Each drum, 400 a year, carries a label on its varnished maple front, which is flat, 105 mm high and clear of joints for 412 mm of its length. The text needs at least 1,800 mm², and the label must stay on through handling and in and out of a padded bag, without standing proud enough to catch. It must not cross the joint at the wall's lower edge, because the panel below comes off for tuning.

A rectangle of 53 × 40 mm gives 2,120 mm² for the text and takes up well under half the wall's height, so it is easy to place clear of the lower joint.

I choose yellow self-adhesive PET film, 0.2 mm thick. It needs no holes in the wall, lies flat on the varnish, and is too thin to catch on the bag's lining. PET also doesn't tear or soften with damp hands as paper would.

The shape is a plain outline of one thickness, so a laser cuts it straight from sheet and no die has to be made for 400 a year.

The model, in FreeCAD:

```python
"""Label."""

import FreeCAD as App
import Part
from FreeCAD import Vector

LABEL_W, LABEL_H, LABEL_T = 53, 40, 0.2

result = Part.makeBox(LABEL_W, LABEL_H, LABEL_T)
Part.show(result)
```
